So that a robot's arm cannot sink without power, a 64 Nm spring brake acts on the upper end of its vertical lift screw. This part carries the brake's body, which is 148 mm in diameter and held by three M6 screws on a 132 mm circle. It stands on the screw's upper bearing support. From that support's top face, a 62 mm bore is free for 4 mm above the bearing, and four M8 threads 18 mm deep lie on a 62 mm square; a 42 mm lock nut rises 8 mm. The steel wall behind is 45 mm from the axis and ends 15 mm above the face, with a 70 mm wide window round the axis. We need 200 a year, for dusty halls.

The brake is wider than the space in front of the wall: its radius is 74 mm, and the wall is 45 mm away. It has to sit above the wall's edge. I turn the flange from S355 hollow bar with a 104 mm neck, 21 mm long, below a 148 mm disc 12 mm thick. The disc then clears the edge by 6 mm. At the wall's face the neck is 52 mm across, so it passes through the window.

A spigot 3 mm long centres the flange in the support's bore and stops 1 mm short of the bearing, which stays free to float. The 52 mm bore goes over the lock nut.

Four M8 screws are sunk from the top, so their heads lie below the brake's face. The three M6 threads run through the disc.

The model, in build123d:

```python
"""Brake flange. Centres in the floating support's bore, and carries the brake that holds the lift screw itself."""

from math import cos, dist, radians, sin
from build123d import *

def polar(centre, radius, angle):
    return centre[0] + radius * cos(radians(angle)), centre[1] + radius * sin(radians(angle))


def circle(diameter, count, first=0):
    return [polar((0, 0), diameter / 2, first + 360 * k / count) for k in range(count)]


def grid(xs, ys):
    return [(x, y) for x in xs for y in ys]


def both(size):
    return -size, size


Z = Vector(0, 0, 1)
CLEAR = {3: 3.4, 4: 4.5, 5: 5.5, 6: 6.6, 8: 9, 10: 11, 12: 13.5, 16: 17.5}  # ISO 273
SINK = {6: (11, 6.5), 8: (14, 8.5), 10: (17.5, 11), 12: (20, 13)}  # counterbores: diameter, depth
SLIP, LEAD_IN = 0.04, 0.8  # play of a pilot; chamfer on seats and shaft ends
CAP_SCREWS = grid(both(31), both(31))
FLOAT_BEARING = (30, 62, 16)
BRAKE = (148, 60)
BRAKE_SCREWS = circle(132, 3, 30)
BRAKE_NECK = (104, 21)
BRAKE_FACE = 33
HANG = (Align.CENTER, Align.CENTER, Align.MAX)


def polygon(*corners):
    """An outline through corners (x, y) or, rounded, (x, y, r)."""
    with BuildSketch() as outline:
        Polygon(*[corner[:2] for corner in corners], align=None)
        for x, y, r in (corner for corner in corners if len(corner) == 3):
            fillet(outline.vertices().sort_by_distance((x, y, 0))[0], r)
    return outline.sketch


def spin(*steps, edge=LEAD_IN, bore=(), root=0):
    """A turned body of steps (d, z0, z1), less the steps of its bore, with every outside corner chamfered and every inside one rounded to root."""
    outside = [(d / 2, z) for d, *ends in steps for z in ends]
    inside = [(d / 2, z) for d, *ends in bore or [(0, steps[0][1], steps[-1][2])] for z in ends]
    corners, section = outside + inside[::-1], []
    for a, b, c in zip(corners[-1:] + corners, corners, corners[1:] + corners[:1]):
        proud = (b[0] - a[0]) * (c[1] - b[1]) > (b[1] - a[1]) * (c[0] - b[0])
        broken = [tuple(q + (p - q) * edge / dist(end, b) for p, q in zip(end, b)) for end in (a, c)]
        section += broken if proud and b[0] and 0 < edge < min(dist(a, b), dist(b, c)) else [(*b, root) if root and not proud else b]
    revolve(Plane.XZ * polygon(*section), Axis.Z)


def on(points, z):
    return [(x, y, z) for x, y in points]


def mouths(points, out):
    return Locations(*[Plane(point, z_dir=out) for point in points])


def drill(points, out, d, depth):
    """Plain holes, in a face that looks along out."""
    with mouths(points, out):
        Cylinder(d / 2, depth, align=HANG, mode=Mode.SUBTRACT)


def sink(points, out, section):
    with mouths(points, out):
        add(Solid.revolve((Plane.XZ * polygon((0, 0), *section)).face(), 360, Axis.Z), mode=Mode.SUBTRACT)


def counterbore(points, out, m, depth):
    d, low = SINK[m]
    sink(points, out, [(d / 2, 0), (d / 2, -low), (CLEAR[m] / 2, -low), (CLEAR[m] / 2, -depth), (0, -depth)])


with BuildPart() as flange:
    spin((FLOAT_BEARING[1] - SLIP, -3, 0), (BRAKE_NECK[0], 0, BRAKE_NECK[1]), (BRAKE[0], BRAKE_NECK[1], BRAKE_FACE), bore=[(52, -3, BRAKE_FACE)])
    counterbore(on(CAP_SCREWS, BRAKE_FACE), Z, 8, BRAKE_FACE)
    drill(on(BRAKE_SCREWS, BRAKE_FACE), Z, 6, BRAKE_FACE - BRAKE_NECK[1])

result = flange.part
```
